- Grips two cables, 6 and 4 mm thick, where they leave a carriage and hang in a loop to a lift that moves 200 mm.
- Datum: the carriage box's centre line, its underside, and the inner face of its rear wall.
- Rear wall: 1.5 mm sheet in two halves that meet at the centre line. Each has one hole of 4.5 mm, 7 mm from the centre line and 46 mm above the underside. The wall is flat to 13.5 mm each side of the centre line, and then curves forward.
- Cable grommet: made for a 12 mm hole in a 3 mm wall. It sits level, 32 mm to the right, 73 mm below the underside and 20.5 mm ahead of the wall's inner face.
- The lift's housing passes 76.5 mm ahead of that face.
- Load: allow 10 N at the grommet, in any direction.
- Quantity: 40 a year.

The grommet wants a 3 mm wall, so the whole bracket is 3 mm DC01 steel, laser cut, bent once and powder coated.

Its screws and its grommet are 119 mm apart in height and 32 mm apart sideways. The blank therefore steps across: a 26 mm neck inside the box, then a 24 mm leg down to a shelf. The shelf reaches 32.5 mm forward, which leaves 6 mm of metal in front of the hole and 44 mm to the lift's housing.

Two M4 threads are tapped in the neck. One screw comes through each half of the rear wall, so the bracket also ties the halves together.

The weakest section is at those threads: 10 N x 119 mm over (26 - 8) x 3² / 6 = 27 mm³ gives 44 MPa.

The part in FreeCAD (millimetres):

```python
"""Loop bracket. x = 0 is the box's centre line and z = 0 its underside; y points to the rear, and the rear wall's inner face is at y = 144.5."""

import math

import FreeCAD as App
import Part
from FreeCAD import Vector

SKIN_T = 1.5
BOX_H = 92
BOX_REAR = 146
CHAIN_SHEET = 3
PAIR_HOLE = 12
LOOP_AT = Vector(32, 124, -73)
DOWN = Vector(0, 0, -1)
FRONT = Vector(0, -1, 0)

LOOP_SCREW_D = 4
LOOP_SCREW_LENGTH = 8
LOOP_SCREW_SEATS = [Vector(x, BOX_REAR, BOX_H / 2) for x in (-7, 7)]


def rounds(d, points, way, length):
    """Cylinders that start at the points and run along way."""
    return [Part.makeCylinder(d / 2, length, p, way) for p in points]


def prism(y, corners, depth):
    """Extrudes a polygon in x and z toward -y; a corner's third number is its radius."""
    points = [Vector(c[0], y, c[1]) for c in corners]
    solid = Part.Face(Part.makePolygon(points + points[:1])).extrude(FRONT * depth)
    for x, z, *radius in corners:
        if radius:
            middle = Vector(x, y - depth / 2, z)
            edges = [e for e in solid.Edges if e.CenterOfMass.distanceToPoint(middle) < 0.001]
            solid = solid.makeFillet(radius[0], edges)
    return solid


def flange(start, end, out, up, t, height):
    """Bends a flange up from a sheet's edge, at an inside radius of t. The edge lies on the outer face, where the bend begins."""
    def at(u, v):
        return start + out * u + up * v

    c = math.sqrt(0.5)
    section = Part.Wire([
        Part.Arc(at(0, 0), at(2 * t * c, 2 * t * (1 - c)), at(2 * t, 2 * t)).toShape(),
        Part.LineSegment(at(2 * t, 2 * t), at(2 * t, height)).toShape(),
        Part.LineSegment(at(2 * t, height), at(t, height)).toShape(),
        Part.LineSegment(at(t, height), at(t, 2 * t)).toShape(),
        Part.Arc(at(t, 2 * t), at(t * c, 2 * t - t * c), at(0, t)).toShape(),
        Part.LineSegment(at(0, t), at(0, 0)).toShape(),
    ])
    return Part.Face(section).extrude(end - start)


def make_loop_bracket():
    x, y, z = LOOP_AT
    face, high = BOX_REAR - SKIN_T, BOX_H / 2 + 9
    x0, x1, foot = x - PAIR_HOLE, x + PAIR_HOLE, z + CHAIN_SHEET
    plate = prism(face, [(x0, foot), (x1, foot), (x1, -8, 4), (13, -8, 4), (13, high, 4), (-13, high, 4), (-13, -32, 4), (x0, -32, 6)], CHAIN_SHEET)
    foot_flange = flange(Vector(x0, face, foot), Vector(x1, face, foot), DOWN, FRONT, CHAIN_SHEET, face - y + PAIR_HOLE)
    bracket = plate.fuse(foot_flange).removeSplitter()
    holes = rounds(PAIR_HOLE, [LOOP_AT], DOWN, CHAIN_SHEET)
    # the threads run 1 past the screws' tips
    holes += rounds(LOOP_SCREW_D, LOOP_SCREW_SEATS, FRONT, LOOP_SCREW_LENGTH + 1)
    return bracket.cut(holes).removeSplitter()


result = make_loop_bracket()
Part.show(result)
```
